- Closes the open end of a rectangular steel tube in a lamp stand, to keep out dirt and cover the sawn edge.
- Tube: 30 x 15 mm outside with 2.5 mm corners, 26 x 11 mm inside with 0.5 mm corners. It is empty for the first 100 mm.
- Pushed in by hand or with a mallet. It must not shake out when the lamp is dropped on its feet or carried in a van.
- Hands and cables brush past it, so no sharp edges.
- Used outdoors.
- Two per lamp, 100,000 a year.

The plug must go in easily and come out hard, so I mould it in LDPE, which is soft enough for its ribs to give.

The spigot is 25.4 x 10.4 mm and 12 mm long, 0.3 mm clear of the tube on each side. Only the ribs touch: one across the width and three across the height, each 1.2 mm thick. They carry three barbs, 3.5 mm long, which slope by 3 degrees towards the tip. At its step each barb measures 26.5 x 11.5 mm, so the tube crushes it by 0.25 mm a side. Two slides in the mould form these steps.

The spigot is hollow, with walls of about 1.5 mm, to avoid a thick lump under the cap. The cap is 3 mm thick, follows the tube's outline and has a 1.2 mm rounded edge.

The part in FreeCAD (millimetres):

```python
"""Bar plug."""

import math

import FreeCAD as App
import Part
from FreeCAD import Vector

DRAFT = 1
BLEND = 0.5
BAR_W = 30
BAR_H = 15
BAR_R = 2.5
BAR_WALL = 2
CAP_T, CAP_R = 3, 1.2  # bar plug
SPIGOT_L, SPIGOT_WALL, SPIGOT_PLAY = 12, 1.5, 0.6
CRUSH_RIB, CRUSH_RIBS, CRUSH_PITCH, CRUSH = 1.2, 3, 8, 0.5
BARBS, BARB_L, BARB_SLOPE = 3, 3.5, 3

ORIGIN = Vector(0, 0, 0)
X_AXIS = Vector(1, 0, 0)
Z_AXIS = Vector(0, 0, 1)


def wedge(width, height, length, inset_x, inset_y):
    """Centred block rising from z = 0, each side leaning in by its inset."""
    x, y = width / 2, height / 2
    block = Part.makeWedge(
        -x, 0, -y, -y + inset_y, -x + inset_x,
        x, length, y, y - inset_y, x - inset_x,
    )
    return block.rotated(ORIGIN, X_AXIS, 90)


def rounded_rect(width, height, radius, length):
    """Drafted block with rounded corners, rising from z = 0."""
    inset = length * math.tan(math.radians(DRAFT))
    x, y = width / 2 - radius, height / 2 - radius
    parts = [wedge(2 * x, height, length, 0, inset)]
    for i, (cx, cy) in enumerate([(x, y), (-x, y), (-x, -y), (x, -y)]):
        corner = Part.makeCone(radius, radius - inset, length, ORIGIN, Z_AXIS, 90)
        parts.append(corner.rotated(ORIGIN, Z_AXIS, 90 * i).translated(Vector(cx, cy, 0)))
    return wedge(width, 2 * y, length, inset, 0).multiFuse(parts).removeSplitter()


def fillet_top(shape, radius):
    top = max(shape.Faces, key=lambda f: f.CenterOfMass.z)
    return shape.makeFillet(radius, top.Edges)


w, h = BAR_W - 2 * BAR_WALL, BAR_H - 2 * BAR_WALL

plug = fillet_top(rounded_rect(BAR_W, BAR_H, BAR_R, CAP_T), CAP_R)

spigot = rounded_rect(w - SPIGOT_PLAY, h - SPIGOT_PLAY, BAR_R, SPIGOT_L)
spigot = spigot.rotated(ORIGIN, X_AXIS, 180)
plug = plug.fuse(spigot)

slope = BARB_L * math.tan(math.radians(BARB_SLOPE))
long_rib = wedge(w + CRUSH, CRUSH_RIB, BARB_L, slope, slope).rotated(ORIGIN, X_AXIS, 180)
cross_rib = wedge(CRUSH_RIB, h + CRUSH, BARB_L, slope, slope).rotated(ORIGIN, X_AXIS, 180)

for k in range(BARBS):  # barbed ribs, drawn before the tube crushes them
    z = -k * BARB_L
    ribs = [long_rib.translated(Vector(0, 0, z))]
    for i in range(CRUSH_RIBS):
        x = (i - (CRUSH_RIBS - 1) / 2) * CRUSH_PITCH
        ribs.append(cross_rib.translated(Vector(x, 0, z)))
    plug = plug.multiFuse(ribs)

cavity = rounded_rect(
    w - SPIGOT_PLAY - 2 * SPIGOT_WALL,
    h - SPIGOT_PLAY - 2 * SPIGOT_WALL,
    1,
    SPIGOT_L + CAP_T / 3,
)
cavity = fillet_top(cavity, BLEND).translated(Vector(0, 0, -SPIGOT_L))

result = plug.cut(cavity).removeSplitter()
Part.show(result)
```
